- Closes the top of a robot arm's shoulder over the joint's driver board and comes off for service. 20 needed a year.
- Datum (mm): the joint's axis at the housing's lower mouth; z up.
- The housing ends in a plane that crosses the axis at z 127 and rises 28° toward −x. In it is a round register, Ø115 and 12 deep, centred at x 5.
- Four countersunk 3 × 10 thread-forming screws come radially through the housing, 6.5 below that plane, at ±50° and ±105° from +x. Their heads sit 3.5 outside the register.
- The housing's skin is Ø133 at z 85 and Ø126 at z 130; the cap should continue it.
- Inside: a Ø90 board with plugs and leads up to z 161, and a 9 mm cable bundle that passes down on the −x side.
- Load: hands and light knocks.

The cap is a domed shell cut off at a slant, with tabs inside. At 20 a year a mould wouldn't pay, so it is sintered in PA12 and painted.

The dome continues the housing's line up to z 184 with a 2.5 mm wall. At z 161, where the wiring ends, it is still about 49 mm in radius inside, enough for the 90 mm board. A raised bar 33 mm wide crosses the top and brings the height to 189 mm.

Four tabs, 12 mm wide and 6 mm thick, reach 11 mm into the register with 0.15 mm of play. They centre the cap and take the side screws in 2.4 mm pilot holes, so no screw shows on the dome. The 10 mm screws grip each tab's full thickness.

A low ring joins the tabs to the shell and is cut away toward −x for the bundle. The outer edge stops 0.6 mm above the housing, leaving an even seam.

The part in CadQuery (millimetres):

```python
"""J1 cap."""

import math
import cadquery as cq

PILOT = 2.4  # for a thread-forming screw of 3 in plastics
CAP_WALL = 2.5
CAP_SEAM = 0.6
BAR_PROUD = 2
RIM_DEEP = 12
CAP_SCREW_DOWN = 6.5
CAP_SCREW_ANGLES = (50, 105, -105, -50)
CLAMP_TURN = 12

outline = [(64.5, 0), (66, 40), (66.5, 85), (63, 130), (51, 163), (29, 180), (0, 184)]
seam_z, slant = 127, 28
rim_x, rim = 5, 57.5
wide, crest = 30, (33, 189)
top = outline[-1][1]


def tan(degrees):
    return math.tan(math.radians(degrees))


def barrel_body(wall=0.0):
    """The barrel inside its outline, or inside the line one wall within it."""
    points = [cq.Vector(r, z) for r, z in outline]
    tangents = [(points[1] - points[0]).normalized(), cq.Vector(-1, 0)]
    if wall:
        line = cq.Edge.makeSpline(points, tangents)
        inner = []
        for k in range(1, 12):
            way = line.tangentAt(k / 12)
            inner.append(line.positionAt(k / 12) + cq.Vector(-way.y, way.x) * wall)
        points = [points[0] - cq.Vector(wall, 0), *inner, points[-1] - cq.Vector(0, wall)]
        tangents = [line.tangentAt(0), line.tangentAt(1)]
    return (
        cq.Workplane("XZ")
        .spline(points, tangents=tangents)
        .lineTo(0, 0)
        .close()
        .revolve(360, (0, 0, 0), (0, 1, 0))
    )


# The middle of the cap's seam; z looks out of the housing.
rim_place = cq.Location((rim_x, 0, seam_z - rim_x * tan(slant)), (0, 1, 0), slant)


def turned(angle):
    """The seam's place, turned about its own z."""
    return rim_place * cq.Location((0, 0, 0), (0, 0, 1), angle)


def cylinder(place, r, z0, z1):
    return cq.Workplane(cq.Plane(place)).workplane(offset=z0).circle(r).extrude(z1 - z0)


def beyond_rim(lift=0.0):
    return cylinder(rim_place, rim + 22, lift, lift + 120)


bar = (
    cq.Workplane("XY")
    .box(160, wide, 2 * (top - seam_z + 2))
    .edges("|X")
    .fillet(wide / 3)
    .translate((0, 0, top))
    .intersect(barrel_body(-BAR_PROUD))
    .intersect(beyond_rim(8))
)

seat = (
    cylinder(rim_place, rim + 2, 0, 3.5)
    .union(cylinder(rim_place, rim + 20, CAP_SEAM + 0.4, 3.5).intersect(barrel_body(1)))
    .cut(cylinder(rim_place, rim - 1.5, -1, 5))
    .cut(cylinder(turned(-CLAMP_TURN) * cq.Location((-rim / 4, 0, 0)), 3 * rim / 4 + 0.5, -1, 5))  # room for the bundle
)
ring = (
    cq.Workplane(cq.Plane(rim_place))
    .workplane(offset=3)
    .circle(rim - 0.15)
    .circle(rim - 6.3)
    .extrude(-(RIM_DEEP + 2))
)
for a in CAP_SCREW_ANGLES:
    arm = (
        cq.Workplane(cq.Plane(turned(a)))
        .workplane(offset=3)
        .moveTo(rim / 2, 0)
        .rect(rim, 12)
        .extrude(-(RIM_DEEP + 2))
    )
    seat = seat.union(ring.intersect(arm))

foot = crest[0] + 8
head = foot - 32 / tan(76)
ridge = (
    cq.Workplane("XZ")
    .polyline([(-foot, crest[1] - 32), (foot, crest[1] - 32), (head, crest[1]), (-head, crest[1])])
    .close()
    .extrude(wide / 2 + 1.5, both=True)
    .edges("not <Z")
    .fillet(4)
)

cap = (
    barrel_body()
    .union(bar)
    .union(ridge)
    .cut(barrel_body(CAP_WALL))
    .intersect(beyond_rim(CAP_SEAM))
    .union(seat)
)
for a in CAP_SCREW_ANGLES:
    screw = turned(a) * cq.Location((rim, 0, -CAP_SCREW_DOWN), (0, 1, 0), 90)
    cap = cap.cut(cylinder(screw, PILOT / 2, -7.5, 0))

result = cap
```
